Lid for the sheet housing round a robot's column. The column rises through it. Datum: the column's axis, x toward the control cabinet.

- Housing: a U of 2 mm steel sheet, outer faces at x −182 and y ±178, outer corner radius 5 mm, open edge at x 95.5. The lid closes its upper edge, 798 mm above the deck, for good, and the corner must look smooth.
- The lid's upper face must be level with the cabinet, 800 mm above the deck.
- Column: 180 mm square, corner radius 12 mm, size true to 1 %.
- Housing and lid slide onto the standing column together, along x.
- A collar on the column, 192 mm square, has its underside at 803 mm and should hide any gap.
- The edge at the cabinet is touched by hand.
- Needed: 300 a year.

A closed hole could not pass a standing column, so the lid is a fork, open toward the cabinet. It is laser cut from 2 mm DC01, which brings it level with the cabinet and leaves 3 mm under the collar for sliding.

The notch is 184 mm wide with 12 mm corners, 2 mm clear of the column at the sides and at its closed end. A tube 1 % oversize is 1.8 mm wider and still passes. The collar overlaps the notch by 4 mm, so the gap does not show.

The outline ends 1 mm inside the housing's outer faces. The lid then rests on half the sheet's thickness, and the open half makes a groove for the corner weld, which can be ground flush without losing the joint.

Only the upper edge at the seam gets a 0.4 mm chamfer, as the others are welded, inside the housing or under the collar.

CAD program (CadQuery, mm):

```python
"""Cover top. x = 0 is the outer face of the housing's closed end, so the column's axis stands at x = 182; z = 0 is the lid's underside."""

import cadquery as cq

EDGE_BREAK = 0.4  # chamfer on the open cut edges of pieces that are too large to tumble
CAB_W = 356
SHEET = 2
SEAM_X, SEAM_GAP = 278, 1
COVER_L = SEAM_X - SEAM_GAP / 2
BEND_R = 3
COLUMN_X = 182
COLUMN_W = 180
COLUMN_R = 12
COLUMN_PLAY = 4

column = (
    cq.Workplane("XY", origin=(COLUMN_X + COLUMN_W / 2, 0, 0))
    .rect(2 * COLUMN_W + COLUMN_PLAY, COLUMN_W + COLUMN_PLAY)
    .extrude(SHEET)
    .edges("|Z")
    .fillet(COLUMN_R)
)

top = (
    cq.Workplane("XY", origin=(SHEET / 2, 0, 0))
    .box(COVER_L - SHEET / 2, CAB_W - SHEET, SHEET, centered=(False, True, False))
    .edges("|Z and <X")
    .fillet(BEND_R + SHEET / 2)
    .cut(column)
    .faces(">X")
    .edges(">Z")
    .chamfer(EDGE_BREAK)
)

result = top
```
